The base of a coil turnstile is a steel drum between two plates. The slewing ring on top sits well inside the drum's wall, so upright stiffeners have to carry its load outward. Design one of them.

Radii are from the drum's axis, heights from the floor plate's top face.
- Floor plate: central opening of radius 440.
- Top plate: underside at height 430; slewing ring's bolts above it at radius 489.
- Drum: inside radius 690, with weld seams running round it at top and bottom.
- It is welded to all three.
- Load from the ring: up to about 80 kN, downward.
- The same blank serves a neighbouring stiffener that lets cables through at radius 550, height 70, in a grommet made for a 50 mm hole.
- 50 a year.

The load comes down at radius 489 and the drum stands at 690, so the stiffener is a plain upright plate that fills the corner between them. It starts at radius 450, which leaves 10 mm of floor plate beside the opening for its weld, and ends 0.1 short of the drum.

S235, 20 thick, is plasma cut and needs no machining. Over the full height, less the cable hole, 80 kN shears (430 − 50) × 20 = 7,600 mm², about 11 N/mm². Strength doesn't set the thickness.

The two outer corners are cut off by 20 × 20, so that the plate clears the drum's seams and sits against the wall. The 50 hole for the neighbour's grommet is cut in every piece, so one blank serves both.

CAD program (build123d, mm):

```python
"""Rib."""

from build123d import *

PLATE_T = 40
DRUM_R, DRUM_T = 710, 20
DRUM_IN = DRUM_R - DRUM_T
TOP_Z = 470
DRUM_H = TOP_Z - PLATE_T
RIB_R = 450
RIB_T = 20
RIB_SNIPE = 20
PASS_D, PASS_R, PASS_Z = 50, 550, 110  # cable holes in the ribs

with BuildPart() as rib:
    with BuildSketch(Plane.XZ) as outline:
        with Locations((RIB_R, 0)):
            Rectangle(DRUM_IN - RIB_R - 0.1, DRUM_H, align=(Align.MIN, Align.MIN))
        chamfer(outline.vertices().group_by(Axis.X)[-1], RIB_SNIPE)  # clears the drum's seams
        with Locations((PASS_R, PASS_Z - PLATE_T)):
            Circle(PASS_D / 2, mode=Mode.SUBTRACT)
    extrude(amount=RIB_T / 2, both=True)

result = rib.part
```
